A robot's cast base has a round cavity under its gearbox, where loose cable cores pass. This part closes that cavity from below, so that the cores can't hang out and get caught when the base is set down. It meets the end of a round wall, 464 mm outside and 407 mm inside, which faces down 10 mm above the floor and has a 200 mm gap at the rear, where the cables enter. The wall has six M6 threads on a 436 mm circle, the first at 30° from straight ahead. Everything, screw heads included, must stay clear of the floor. It carries only the weight of the cores. The cavity drains and needn't be sealed, but the floor may be wet. We need 1,200 a year.

With almost no load and 10 mm of height, a flat disc is enough. I cut it by laser from 3 mm DC01 sheet, which needs no tool of its own, and zinc plate it against the wet floor.

The disc is 460 mm across. That keeps its edge 2 mm inside the wall's outer edge and still gives about 26 mm of overlap on the seat. Six 6.6 mm holes on the 436 mm circle take the M6 screws and leave 8.7 mm of steel outside each hole.

The underside lies 7 mm above the floor. A button head is 3.3 mm high, so 3.7 mm stays free. There are no folds or ribs, since the wall supports the whole edge except where the cables enter.

The model, in CadQuery:

```python
"""Bottom plate. Z = 0 is its underside, 7 mm above the floor; X points straight ahead."""

import cadquery as cq

CLEAR = {3: 3.4, 4: 4.5, 5: 5.5, 6: 6.6, 8: 9, 10: 11, 12: 13.5, 16: 17.5}

SHEET = 3
BOTTOM_PCD = 436

result = (
    cq.Workplane("XY")
    .circle(230)
    .extrude(SHEET)
    .faces(">Z")
    .workplane(origin=(0, 0, SHEET))
    .polarArray(BOTTOM_PCD / 2, 30, 360, 6)
    .hole(CLEAR[6])
)
```
